- Ties the moving parts of a plate washer's carriage together: guide runner below, drive nut in the middle, slide on top.
- Datum: lead-screw axis over the runner's middle; y runs along the travel.
- Runner: flat top 11.5 mm below the axis, four M3 threads 3.5 mm deep at x ±10, y ±7.5.
- Flange nut for the 8 mm screw: barrel 10.2 mm, flange 22 mm seated at y 15, M3 clearance holes 8 mm above and below the axis.
- Slide: flat sheet 25.5 mm above the axis, countersunk M3 holes at y ±10.
- From 7 to 22 mm above the axis it runs in a drip tray's slot, which leaves it 18 mm of width and 42 mm of length.
- Drive force: 10 N in use, 150 N if the carrier jams, acting up to 40 mm above the axis.
- Indoors, 10 to 40 °C.
- 1,000 a year.

The runner, nut and slide must keep fixed heights to one another, so a single block carries all three faces. It is sawn from 6061-T6 bar, 30 mm long, and its flanks are milled to leave an upside-down T.

- **Web, 14 mm:** it passes the 18 mm slot with 2 mm a side. The runner's screw heads, 5.5 mm wide at x ±10, clear it by 0.25 mm, so it can't be much thicker.
- **Bore, 10.7 mm:** 0.25 mm round the barrel lets the nut settle on the screw's line before it is tightened. Walls of 1.65 mm remain on both sides. In a jam they see 150 N x 40 mm = 6,000 N mm on 3.3 x 30² / 6 = 495 mm³, or 12 MPa, which is little for this alloy.
- **Foot, 28 x 5 mm:** an M3 x 8 screw reaches 3 mm into the runner's 3.5 mm threads.
- **Threads for nut and slide:** M3, 8 mm deep, cut straight into the aluminium.

The model, in build123d:

```python
"""Nut block."""

from build123d import *

FOOT_H = 12
BASE_T = 3
RIM = FOOT_H + BASE_T
CARRIER_Z = 71
SLIDE_T = 3
FRAME_T = 3
FLOOR_Z = RIM + FRAME_T
RUNNER_H = 13
RUNNER_HOLES = (15, 20)
DRIVE_Z = 42.5
NUT_PCD = 16
NUT_BORE = 10.7
NUT_BLOCK_L, NUT_BLOCK_W, NUT_BLOCK_WEB, NUT_BLOCK_FOOT, SLIDE_SCREWS = 30, 28, 14, 5, (-10, 10)
NUT_BLOCK_LOW, NUT_BLOCK_TOP = FLOOR_Z + RUNNER_H - DRIVE_Z, CARRIER_Z - SLIDE_T - DRIVE_Z
TAP_DRILL, TAP_RUN = {2: 1.6, 3: 2.5, 4: 3.3, 5: 4.2, 8: 6.8}, 1.5


def facing(point, way):
    """The place at a point whose z axis points that way."""
    return Plane(point, z_dir=way).location


def bore(holes):
    """Cuts holes (place, diameter, depth, tapped); a tapped one has its drill run on below the thread."""
    for place, d, depth, tapped in holes:
        with Locations(place):
            Cylinder(d / 2, depth, align=DOWN, mode=Mode.SUBTRACT)
            if tapped:
                Cylinder(TAP_DRILL[d] / 2, depth + TAP_RUN, align=DOWN, mode=Mode.SUBTRACT)


def grid(*pitches):
    return [(u * pitches[0] / 2, v * pitches[1] / 2) for u in (-1, 1) for v in (-1, 1)]


Y = Vector(0, 1, 0)
Z = Vector(0, 0, 1)
UP = (Align.CENTER, Align.CENTER, Align.MIN)
DOWN = (Align.CENTER, Align.CENTER, Align.MAX)


def nut_block_holes():
    return [(facing((0, NUT_BLOCK_L / 2, 0), Y), NUT_BORE, NUT_BLOCK_L + 1, False),
            *[(facing((x, y, NUT_BLOCK_LOW + NUT_BLOCK_FOOT), Z), 3.4, NUT_BLOCK_FOOT + 1, False) for y, x in grid(*RUNNER_HOLES)],
            *[(facing((0, NUT_BLOCK_L / 2, z), Y), 3, 8, True) for z in (-NUT_PCD / 2, NUT_PCD / 2)],
            *[(facing((0, y, NUT_BLOCK_TOP), Z), 3, 8, True) for y in SLIDE_SCREWS]]


with BuildPart() as block:
    with Locations((0, 0, NUT_BLOCK_LOW)):
        Box(NUT_BLOCK_W, NUT_BLOCK_L, NUT_BLOCK_FOOT, align=UP)
        Box(NUT_BLOCK_WEB, NUT_BLOCK_L, NUT_BLOCK_TOP - NUT_BLOCK_LOW, align=UP)
    bore(nut_block_holes())

result = block.part
```
